Design the lid over the dirt bin of a robot vacuum cleaner. It opens 100° by hand, stays shut by magnet and lies flush with the top.

Datum: body axis, floor z = 0, nose toward -y; millimetres.
- The recess in the shell has a radius of 100.7 about (0, 18), with an extension 61.4 wide forward to y -101 and one 25.4 wide back to y 130.7. Floor z 79.2, top z 82.
- Hinge pins 2 thick lie along x at y -88, z 77.8. The shell holds them from x ±30 outward.
- Below the hinge is a trough down to z 74.7, from y -101 to -67.5. Its front part, to y -86, is a well down to z 65.
- The shell's magnet, 6 × 2, is at (0, 110) with its top at z 78. Round it the recess floor has a hollow 11 wide, down to z 77.8. The lid carries another magnet like it.
- A finger dish begins at y 124.5.

Someone may push the open lid's far edge with 5 N. Make 50,000 a year.

The lid is a flat ABS moulding, 2.5 thick, which leaves 0.3 above the recess floor.

The well ahead of the hinge allows a stop without another piece. A tail reaches 12 ahead of the pins, swings down as the lid opens and meets the well's rear wall at 100°. A push of 5 N at the far edge, 218 from the hinge, makes 1.1 N m there. I therefore thicken the 60 wide root to 3.7: 6 × 1090 / (60 × 3.7²) = 8 MPa, where 2.5 would see 17. Just behind the root the lid is 102 wide and sees 9.

Two knuckles under the root take the pins, pressed 8 deep into bores of 1.98. Two slides in the mould form these bores.

At the rear a lip 24 wide overhangs the dish by 5.5, enough for a fingertip. The magnet sits in a pocket from below, with 2 of plastic over it, so the top stays unbroken.

The part in CadQuery (millimetres):

```python
"""Lid."""

import math
import cadquery as cq

DRAFT = 0.6
PRESS = 0.02  # interference on pins and shafts; the ridges of knurls and grooved pins stand 0.1 proud and are drawn as this even press
PIN_PRESS = 2 - PRESS
LEAD_IN = 0.4
TOP_Z = 82
LID_AT = (0, 18)
LID_R = 100
LID_TONGUE = 30
LID_LIP = (12, 130)
LID_T, LID_ROOT, LID_TAIL = 2.5, (3.7, 20), 12  # thickness; thickness and length of its root behind the hinge; its tail ahead of it
HINGE, HINGE_R = (-88, 77.8), 2.8
MAGNET_AT, MAGNET_Z, MAGNET = (0, 110), 78, (6, 2)

y, z = HINGE
under, root = TOP_Z - LID_T, TOP_Z - LID_ROOT[0]

# plate: disc, tongue and lip
tongue = (
    cq.Workplane("XY")
    .box(2 * LID_TONGUE, LID_TAIL - y, LID_T, centered=(True, False, False))
    .translate((0, y - LID_TAIL, under))
)
lip = (
    cq.Workplane("XY")
    .box(2 * LID_LIP[0], LID_LIP[1] - 100, LID_T, centered=(True, False, False))
    .edges("|Z")
    .fillet(5)
    .translate((0, 100, under))
)
lid = (
    cq.Workplane("XY", origin=(*LID_AT, under))
    .circle(LID_R)
    .extrude(LID_T)
    .union(tongue)
    .union(lip)
)
lid = (
    lid.faces(">Z")
    .edges()
    .filter(lambda edge: edge.BoundingBox().ymax > LID_AT[1])
    .chamfer(0.6)
)

# root and hinge knuckles
root_pad = (
    cq.Workplane("XY")
    .box(2 * LID_TONGUE, LID_TAIL + LID_ROOT[1], under - root, centered=(True, False, False))
    .translate((0, y - LID_TAIL, root))
)
knuckles = (
    cq.Workplane("YZ", origin=(LID_TONGUE - 10, 0, 0))
    .moveTo(y - HINGE_R, root)
    .lineTo(y - HINGE_R, z)
    .threePointArc((y, z - HINGE_R), (y + HINGE_R, z))
    .lineTo(y + HINGE_R, root)
    .close()
    .extrude(10)
    .mirror("YZ", union=True)
)
lid = lid.union(root_pad).union(knuckles)

# hinge bores, with a chamfer at the mouth
mouth = cq.Solid.makeCone(
    PIN_PRESS / 2 + LEAD_IN,
    PIN_PRESS / 2,
    LEAD_IN,
    cq.Vector(LID_TONGUE, y, z),
    cq.Vector(-1, 0, 0),
)
bores = (
    cq.Workplane("YZ", origin=(LID_TONGUE - 8, y, z))
    .circle(PIN_PRESS / 2)
    .extrude(9)
    .union(cq.Workplane(obj=mouth))
    .mirror("YZ", union=True)
)
lid = lid.cut(bores)

# magnet boss and pocket
boss_r, boss_h = (MAGNET[0] + 3) / 2, under - (MAGNET_Z + 0.2)
boss = cq.Solid.makeCone(
    boss_r,
    boss_r - boss_h * math.tan(math.radians(DRAFT)),
    boss_h,
    cq.Vector(*MAGNET_AT, under),
    cq.Vector(0, 0, -1),
)
pocket = (
    cq.Workplane("XY", origin=(*MAGNET_AT, MAGNET_Z))
    .circle((MAGNET[0] + 0.1) / 2)
    .extrude(MAGNET[1])
)
lid = lid.union(cq.Workplane(obj=boss)).cut(pocket)

result = lid
```
